This is the removable lid of a high vacuum gate valve; it also carries the drive. 600 a year.

All positions count from the stem's axis, x along the lid.

- **Below:** a flange 130 x 64 mm with M5 threads at (±59, ±26) and (±38, ±26). Its O-ring groove reaches y = ±22.1 and seals on your underside.
- **Through the middle:** a Ø23 stem that slides.
- **Above:** a bellows flange, Ø48.9 with a rim 5.5 mm high, sealed underneath by an O-ring of 32.5 x 2.65 mm. Its rim must stand 2 mm proud to centre the housing.
- **Housing:** a 63 mm square foot, held by M4 screws on a 50 mm square that reach 7.1 mm into the lid.

The housing can pull upwards with 8.2 kN. Below is vacuum, above is air, and the valve is baked at 150 °C.

I mill the lid from 304 plate, 8 mm thick, which gives the M4 screws their full 7.1 mm of thread. At 8.2 kN each of the four carries 2.05 kN, or 233 MPa.

Those threads may go right through. Their inner edge lies at y = 23, outside the lower O-ring's groove at 22.1, so they open no path into the vacuum.

A Ø49 recess, 3.5 mm deep, centres the bellows flange and leaves its rim 2 mm proud. The ring groove in its floor is 2 mm deep, which squeezes the 2.65 mm cord by 24.5% once the flange sits metal to metal. 2.5 mm of plate remains below it. The stem passes a Ø25 hole with 1 mm all round.

The M5 heads sink into Ø9.5 counterbores, 5.2 mm deep. The nearest clear the housing's foot by 1.75 mm.

CAD program (OpenSCAD, mm):

```openscad
// Bonnet.

$fn = 96;

EDGE = 0.4;
BONNET_L = 130;
BONNET_W = 64;
BONNET_T = 8;
BONNET_R = 3;
END_X = 59;
SIDE_X = 38;  // side screws
SCREW_Y = 26;
END_SCREWS = [for (i = [-1, 1], j = [-1, 1]) [i * END_X, j * SCREW_Y]];
SIDE_SCREWS = [for (i = [-1, 1], j = [-1, 1]) [i * SIDE_X, j * SCREW_Y]];
SINK_D = 9.5;
SINK_H = 5.2;
CORD = 2.65;
GLAND_W = 3.6;
GLAND_H = 2;
BASE_SEAT = 49;
BASE_SUNK = 3.5;
BASE_RING = 32.5;
STEM_HOLE = 25;
FOOT_PITCH = 50;
FOOT_SCREWS = [for (i = [-1, 1], j = [-1, 1]) [i * FOOT_PITCH / 2, j * FOOT_PITCH / 2]];

eps = 0.01;

module ring(outside, inside, height) {
    linear_extrude(height)
        difference() {
            circle(d = outside);
            circle(d = inside);
        }
}

// Through hole, down from z = 0
module hole(d) {
    translate([0, 0, -BONNET_T - eps])
        cylinder(d = d, h = BONNET_T + 2 * eps);
}

module counterbore(d, sink_d, sink_h) {
    hole(d);
    translate([0, 0, -sink_h])
        cylinder(d = sink_d, h = sink_h + eps);
}

// Rounded plate with its top and bottom edges chamfered
module plate() {
    hull()
        for (x = [-1, 1], y = [-1, 1])
            translate([x * (BONNET_L / 2 - BONNET_R), y * (BONNET_W / 2 - BONNET_R), -BONNET_T]) {
                cylinder(r = BONNET_R - EDGE, h = BONNET_T);
                translate([0, 0, EDGE])
                    cylinder(r = BONNET_R, h = BONNET_T - 2 * EDGE);
            }
}

difference() {
    plate();
    counterbore(STEM_HOLE, BASE_SEAT, BASE_SUNK);
    translate([0, 0, -BASE_SUNK - GLAND_H])
        ring(BASE_RING + CORD + GLAND_W, BASE_RING + CORD - GLAND_W, GLAND_H + eps);
    for (p = concat(END_SCREWS, SIDE_SCREWS))
        translate(p)
            counterbore(5.5, SINK_D, SINK_H);
    for (p = FOOT_SCREWS)
        translate(p)
            hole(4);
}
```
